We need the side panel for the front bay of a welded control cabinet. Measure forward from the cabinet's rear edge, and sideways from its middle.

The cabinet is 724 mm wide outside. A dividing wall, 720 mm wide, stands from 236 to 239 mm forward and is welded to the panel. A separate cheek continues the side to the rear from 230 mm. The front panel's back face is at 629 mm, and its doorway reaches 325 mm to either side. The door lock's tongue pulls from behind, at the doorway's edge. Floor and roof leave 828 mm of height between them. The bay must keep coolant mist out. Quantity: 400 a year; one piece should serve both sides.

The space between dividing wall and outer face leaves 2 mm, so the panel is 2 mm DC01 sheet.

A single bend does the work. The panel runs forward from 230 mm, which laps it 6 mm past the dividing wall for the weld, and then turns inward behind the front panel. This 36 mm flange gives the front panel a broad face to be welded to. It ends 1 mm short of the doorway and doubles the sheet where the lock's tongue pulls.

The panel is 828 mm high and has no holes, so it is the same from top to bottom. Turned over, it becomes the opposite side. It is cut by laser, bent to an inside radius of 2 mm, and powder coated with the welded cabinet.

The model, in CadQuery:

```python
"""Cabinet side."""

import cadquery as cq

CAB_W, CAB_D, CAB_H, CAB_WALL_X, FLOOR_T, SKIN = 724, 631, 833, 236, 3, 2

SIDE_H = CAB_H - SKIN - FLOOR_T

# outer faces of the bent section, and its free ends
x_out, y_out = CAB_D - 2, CAB_W / 2
x_end, y_end = CAB_WALL_X - 6, CAB_W / 2 - 36

# Sheet metal bent to an inside radius of one thickness.
bend = 2 * SKIN

side = (
    cq.Workplane("XY")
    .moveTo(x_end, y_out)
    .lineTo(x_out - bend, y_out)
    .tangentArcPoint((x_out, y_out - bend), relative=False)
    .lineTo(x_out, y_end)
    .lineTo(x_out - SKIN, y_end)
    .lineTo(x_out - SKIN, y_out - bend)
    .tangentArcPoint((x_out - bend, y_out - SKIN), relative=False)
    .lineTo(x_end, y_out - SKIN)
    .close()
    .extrude(SIDE_H / 2, both=True)
)

result = side
```
